All outside connections of a panel-handling machine come together on one fixed plate at its end. It closes a bay 150 mm wide and 635 mm high, whose lower edge is 155 mm above the floor.

Requirements:
- Four M4 threaded tabs hold it, 30 mm each side of the centre line and 10 mm in from the bay's lower and upper edges.
- A mains isolator needs a 22.3 mm hole and has a 64 mm square front.
- A speed controller needs a 53 x 80 mm opening, has a 60 x 100 mm front and two M3 screws 90 mm apart in height.
- Four M20 fittings, up to 30 mm across: power plug, mains cord, air inlet and a signal lead.
- An air regulator stands outside on a 44 x 134 mm bracket with two M4 screws 120 mm apart in height. Its body is 56 mm wide.
- Hands turn the isolator and pull the plug.
- Mains units stand on the steel, so an M5 earth stud is welded to its back, 45 mm right of the centre line as seen from outside and 65 mm above the bay's lower edge.
- 120 a year, indoors, painted to match the machine.

Seven units must share a narrow plate and stay usable. A flat 1.5 mm DC01 sheet, 146 x 631 mm, leaves 2 mm around it in the bay. Laser cutting makes the large openings in one run, and the four 5.5 mm screw holes leave play for welded tabs.

Heights are from the bay's lower edge. The plug at 65 mm and cord at 120 mm sit low, so their cables hang clear of the controls. The regulator is centred at 230 mm and moved 15 mm to one side. That leaves room beside its body for the air inlet and signal lead, both 50 mm to the other side. The isolator and the controller sit side by side at 470 mm, which is 625 mm above the floor.

On the centre line, with the controller at 455 mm and the isolator below it at 355 mm, the isolator would be too low: its handle would be 510 mm above the floor, and IEC 60204-1 asks for at least 600 mm. The controller's knob and switch need the same height, so the two cannot just change places. Nor can both move up one above the other, because the roof of the control box lies close behind the plate at 525 mm. As seen from outside, the isolator sits 26 mm left of the centre line and the controller 41 mm right of it. That leaves 5 mm between their fronts, and both stay within the sheet's 146 mm. The side of the control box also lies close behind the plate, 45 mm left of the centre line, and the isolator's ring nut, 31 mm over its corners, clears it by 3 mm. The controller's body reaches 95 mm behind the plate, so the wiring's designer is asked to run the isolator's leads below it.

The sheet is too thin to tap. Two 6 mm holes take M4 rivet nuts for the regulator, and two 4.2 mm holes take pressed M3 nuts for the controller. The earth stud needs no hole: it is welded on before painting, and its contact collar stays bare.

The part in FreeCAD (millimetres):

```python
"""Inlet panel."""

import FreeCAD as App
import Part
from FreeCAD import Vector

BOTH = (-1, 1)
RIVET_NUT = {4: (6, 10.5, 4.5), 5: (7, 12.5, 5.5), 6: (9, 14.5, 6.5)}  # hole, length, length of thread
WIDE = 60
BASE_Z = 95
SILL_Z = 790
BASE_TOP = BASE_Z + WIDE
TAB_HOLE = 10
SHEET = 1.5
GAP = 2
COVER_HOLE = 5.5
OPENING = SILL_Z - BASE_TOP
BUTTON_HOLE = 22.3
SPEED_CUT = (53, 80)
SPEED_PITCH = 90
CLINCH_HOLE = 4.2
SPEED_SCREWS = [(0, s * SPEED_PITCH / 2) for s in BOTH]
INLET_W = 150
INLET_SCREWS = (-30, 30)
SOCKET_AT = (0, 65)
GLAND_AT = (0, 120)
REGULATOR_AT = (-15, 230)
AIR_AT = (50, 190)
ISOLATOR_AT = (-26, 470)  # side by side with the controller, both at least 600 above the floor
OUTER_SPEED_AT = (41, 470)
SWITCH_GLAND_AT = (50, 290)
AIR_BOLTS = 120


def holes(d, depth, *starts):
    return [Part.makeCylinder(d / 2, depth, Vector(x, y, -depth)) for x, y in starts]


def slab(w, h, z0, z1, r, x=0, y=0):
    box = Part.makeBox(w, h, z1 - z0, Vector(x - w / 2, y - h / 2, z0))
    upright = [e for e in box.Edges if abs(e.Length - (z1 - z0)) < 1e-6]
    return box.makeFillet(r, upright)


def seat(d, depth, *mouths):
    """Bores, each with a lead-in of 0.5."""
    lead_ins = [Part.makeCone(d / 2, (d + 1) / 2, 0.5, Vector(x, y, -0.5)) for x, y in mouths]
    return holes(d, depth, *mouths) + lead_ins


def air_screws(x, y):
    return [(x, y + s * AIR_BOLTS / 2) for s in BOTH]


def cover_screws(h, xs):
    """Along the lower and upper edges."""
    return [(x, y) for x in xs for y in (TAB_HOLE, h - TAB_HOLE)]


def flat_cover(w, h, xs):
    """A screwed sheet for an opening w x h: face on z = 0, the opening's lower edge on y = 0."""
    sheet = slab(w - 2 * GAP, h - 2 * GAP, -SHEET, 0, 2, y=h / 2)
    return sheet.cut(holes(COVER_HOLE, SHEET, *cover_screws(h, xs)))


def controller_cut(x, y):
    window = slab(*SPEED_CUT, -SHEET, 0, 1, x, y)
    return [window] + holes(CLINCH_HOLE, SHEET, *[(x + u, y + v) for u, v in SPEED_SCREWS])


panel = flat_cover(INLET_W, OPENING, INLET_SCREWS)
panel = panel.cut(holes(BUTTON_HOLE, SHEET, ISOLATOR_AT))
panel = panel.cut(holes(20.3, SHEET, SOCKET_AT, GLAND_AT, AIR_AT, SWITCH_GLAND_AT))
panel = panel.cut(controller_cut(*OUTER_SPEED_AT))
for bore in seat(RIVET_NUT[4][0], SHEET, *air_screws(*REGULATOR_AT)):
    panel = panel.cut(bore)

result = panel
Part.show(result)
```
